- Job: one of four posts that hold a control box down on a machine's top and set how far its gasket is squeezed.
- Floor: 1.5 mm stainless sheet with 4.5 mm holes, screwed from below.
- Box: an open-bottomed sheet hood, 56 mm high outside, 1.5 mm thick, screwed down through its lid with a sealing washer 0.8 mm thick.
- Gasket between the hood's rim and the floor: 2 mm rubber, to be pressed to 1.6 mm.
- Screws at both ends: M4 x 8.
- Load: someone slaps or leans on the stop button in the lid, 250 N, which must not crush the gasket further.
- Inside the box, so damp but not wet. 1,200 a year.

The length does the work here. The lid's underside is 54.5 mm above the rim, and the rim should stop 1.6 mm above the floor, so the post is 56.1 mm long. The lid then meets the post before the gasket is overpressed, and a slap on the button goes into steel.

It is cut from 10 mm bright bar in free-cutting steel, which taps cleanly, with 0.5 mm chamfers, and is zinc-plated against damp. Ten millimetres leaves 3 mm of wall round an M4 thread. Even on one post, 250 N is only about 4 MPa.

Each end has 10 mm of M4 thread. The screw from below reaches 6.5 mm into it and the one from above 5.7 mm, so neither bottoms before it clamps. Both ends are alike, so the post can't go in upside down.

The model, in build123d:

```python
"""Box post."""

import math
from build123d import *

SKIN = 1.5
PITCH = {3: 0.5, 4: 0.7, 5: 0.8, 6: 1, 8: 1.25, 10: 1.5}
ROD_THREAD = {4: 10, 5: 13, 6: 16, 8: 21}  # depth of the threads in the ends of rods
LEAD_IN = 0.5  # chamfer of seats and shaft ends
BOX_H = 56
BOX_POST_D = 10
GASKET_SET = 1.6
CEN = Align.CENTER
MIN = Align.MIN
ON = (CEN, CEN, MIN)


def sin(degrees):
    return math.sin(math.radians(degrees))


def cos(degrees):
    return math.cos(math.radians(degrees))


def turned(profile):
    """A solid about z from its half section, given as (radius, z)."""
    with BuildPart() as part:
        with BuildSketch(Plane.XZ):
            Polygon(*profile, align=None)
        revolve(axis=Axis.Z)
    return part.part


def sink(tool, points, plane):
    """Cuts with a tool that points down from z = 0."""
    with Locations(*[plane.location * Pos(*p) for p in points]):
        add(tool, mode=Mode.SUBTRACT)


def tapped(points, m, depth, plane):
    """Blind threads: the core is drilled three pitches deeper and ends in the drill's point."""
    core, floor = (m - PITCH[m]) / 2, depth + 3 * PITCH[m]
    sink(turned([(0, 0), (m / 2, 0), (m / 2, -depth), (core, -depth), (core, -floor), (0, -floor - core * cos(59) / sin(59))]), points, plane)


def underside(z=0):
    """Looks down; its x is the piece's x and its y the piece's -y."""
    return Plane(origin=(0, 0, z), x_dir=(1, 0, 0), z_dir=(0, 0, -1))


d = BOX_POST_D
length = BOX_H - SKIN + GASKET_SET
m = 4

with BuildPart() as part:
    Cylinder(d / 2, length, align=ON)
    chamfer(part.edges().filter_by(GeomType.CIRCLE), LEAD_IN)
    for end in (Plane.XY.offset(length), underside()):
        tapped([(0, 0)], m, ROD_THREAD[m], end)

result = part.part
```
